Here is the part we make most of: 28,800 a year. It is the ground plate of a steel crawler track on a one-tonne orchard machine.

The track has two roller chains side by side, 36 mm either side of its middle, with a pitch of 38.1 mm. One plate lies across both chains at every second link, so plates follow each other at 76.2 mm. It rests on the edges of the links' side plates, the innermost of which stand 26 mm from the track's middle. The pins lie 19.05 mm ahead of and behind the plate's centre. Neighbouring plates must not touch when the track sags backward a little.

The arms that carry the tanks stand 80 mm from the track's middle on the hull side, and the track needs 5 mm of clearance there, so it may be up to 150 mm wide. It has to grip wet soil. At worst half the machine, 5 kN, stands on one stone under the middle of one plate. Expect abrasion and mud.

A flat 3 mm plate, 68 mm long, fails on the stone. Between the inner link plates the moment is 5 kN × 52 mm / 4 = 65 N m, which gives 640 MPa. Two ribs pressed across it, 21 mm wide and standing 6 mm out, raise the modulus from 102 to about 315 mm³ and bring the stress to 206 MPa in S355. The same ribs are the grousers, so grip adds no weight.

They lie over the chain pins. Between them a flat remains in the middle, where the link plates can be welded.

At 68 mm long, the shoes leave 8 mm between them for the backward bend. The width is 150; the ribs run the full width, while the plate between and beside them ends 12 mm earlier at each side.

For 28,800 a year I have it blanked from strip, and a second tool presses the ribs and trims the ends. Generous bend radii keep the 3 mm sheet from cracking.

The model, in CadQuery:

```python
"""Track shoe."""

import math
import cadquery as cq

PITCH = 38.1
SHOE_W, SHOE_L, SHOE_T, SHOE_H, RIB_W, RIB_TIP = 150, 68, 3, 9, 21, 12  # the ribs stand out beyond the plate

RIB_RISE = SHOE_H - SHOE_T
SPREAD = SHOE_T * math.tan(math.radians(22.5))  # the ribs' flanks lean at 45 degrees


def rib_line(half, z):
    """The corners of both ribs, for a foot half as wide as the rib, at height z."""
    return [
        (way * PITCH / 2 + y, z + rise)
        for way in (-1, 1)
        for y, rise in ((-half, 0), (RIB_RISE - half, RIB_RISE), (half - RIB_RISE, RIB_RISE), (half, 0))
    ]


SHOE_LINE = [(-SHOE_L / 2, 0), *rib_line(RIB_W / 2, 0), (SHOE_L / 2, 0)]  # the face toward the chains
GROUND_LINE = [(-SHOE_L / 2, SHOE_T), *rib_line(RIB_W / 2 + SPREAD, SHOE_T), (SHOE_L / 2, SHOE_T)]

piece = (
    cq.Workplane("YZ")
    .workplane(offset=-SHOE_W / 2)
    .polyline(SHOE_LINE + GROUND_LINE[::-1])
    .close()
    .extrude(SHOE_W)
)

# bends, by the height of their sharp corners; the plate's outer edges stay sharp
for z, radius in ((0, 4 + SHOE_T), (RIB_RISE, 8), (SHOE_T, 4), (SHOE_H, 8 + SHOE_T)):
    bends = cq.selectors.BoxSelector(
        (-SHOE_W, 1 - SHOE_L / 2, z - 0.1), (SHOE_W, SHOE_L / 2 - 1, z + 0.1)
    )
    piece = piece.edges("|X").edges(bends).fillet(radius)

plan = (
    cq.Workplane("XY")
    .rect(SHOE_W - 2 * RIB_TIP, SHOE_L)
    .extrude(SHOE_H)
    .union(
        cq.Workplane("XY")
        .pushPoints([(0, -PITCH / 2), (0, PITCH / 2)])
        .rect(SHOE_W, RIB_W)
        .extrude(SHOE_H)
    )
)

result = piece.intersect(plan)
```
